- Under a 2 mm aluminium vehicle lid, this part spreads the load of a camera mast that stands on top.
- Load: 300 N in any level direction, 390 mm above the lid, when somebody grabs the mast.
- Datum: the mast's axis; X forward, Y left.
- Mast foot: 116 (X) x 150 (Y), held by four M6 screws at X ±47, Y ±62, which pass through lid and doubler.
- Two lengthwise ribs hang from the lid, with inner faces at Y ±178. They lead the load on to the lid's screws. Ribs and lid are 5052 aluminium.
- A cross rib's face lies at X -70; stay clear of it.
- Four leads come down the mast through a grommet for a 40 mm hole on the axis.
- Inside a sealed body; 20 a year.

A sideways pull puts 300 N x 390 mm = 117 N m into the lid. The ribs hold it with 329 N each, and at the edge of the mast foot about 34 N m is left to bend the sheet. A 120 mm strip of the 2 mm lid alone would see some 420 MPa and yield. The same strip 6 mm thick sees 47 MPa, which 5052 bears even where welding has softened it. A forward pull twists it: about 41 MPa of shear, to be tested at the welds.

So it is a plain 6 mm plate, 120 x 356. The length reaches exactly from rib to rib, which lets its ends be welded to them; the width takes the foot's 94 mm screw pitch and stops 10 mm short of the cross rib. The screw holes are 6.6 mm, the grommet's 40. The plate is laser-cut, and 5052 matches the lid for welding.

The part in CadQuery (millimetres):

```python
"""Mast doubler. Spans the lid from rib to rib"""

import cadquery as cq


def corners(dx, dy, x=0, y=0):
    """The four corners of a hole pattern dx by dy."""
    return [(x + a * dx / 2, y + b * dy / 2) for a in (-1, 1) for b in (-1, 1)]


CLEAR = {2: 2.4, 3: 3.4, 4: 4.5, 5: 5.5, 6: 6.6, 8: 9, 10: 11}
BACKING_T = 6
MAST_FOOT_SCREWS = corners(94, 124)
MAST_WAY_D = 40
DOUBLER = (120, 356)


result = (
    cq.Workplane("XY")
    .box(*DOUBLER, BACKING_T, centered=(True, True, False))
    .edges("|Z")
    .fillet(4)
    .faces(">Z")
    .workplane(origin=(0, 0, BACKING_T))
    .hole(MAST_WAY_D)
    .pushPoints(MAST_FOOT_SCREWS)
    .hole(CLEAR[6])
)
```
